A sack gripper turns on a vertical swivel and has to stop before its hoses wind up, yet keep at least 155 degrees each way. A steel post on the gripper ends in a spigot 12 mm across and 15 mm high, 48.5 mm from the swivel's axis, with a 1 mm fillet at its root. A steel nose, 8 mm wide, comes round with the other half; it spans 1 to 15 mm above the spigot's root. Beside the nose that half is a round flange of 27 mm radius. This part goes on the spigot and takes the blow: 1.7 kN from a pull on the handle, 1.9 kN from a sack swinging round. It is needed 200 times a year.

Steel on steel would pass the whole shock into the spigot, so the spigot wears a soft sleeve. Polyurethane tube of 90 Shore A is tough enough: 1,900 N over the spigot's 12 x 14 mm is 11 MPa. Lengths are simply cut from stock tube, since 200 pieces don't pay for a mould.

The sleeve is 14 mm long, the full height of the nose, and sits 1 mm up so that it clears the root fillet. Its outside is 25 mm, which gives 6.5 mm of rubber to squeeze.

A thicker sleeve would cost swivel. At 25 mm the nose stops asin(16.5 / 48.5) = 20 degrees short of the post, which leaves 160 degrees each way. The sleeve also keeps 9 mm from the round flange. It is glued on, as nothing above holds it.

CAD program (FreeCAD, mm):

```python
"""Stop buffer. z = 0 is its lower end, 1 mm above the spigot's root."""

import FreeCAD as App
import Part
from FreeCAD import Vector

od = 25  # the sleeve's outside
bore = 12  # the spigot's width
long = 15 - 1  # the spigot's height, less the gap

part = Part.makeCylinder(od / 2, long)
part = part.cut(Part.makeCylinder(bore / 2, long))

result = part
Part.show(result)
```
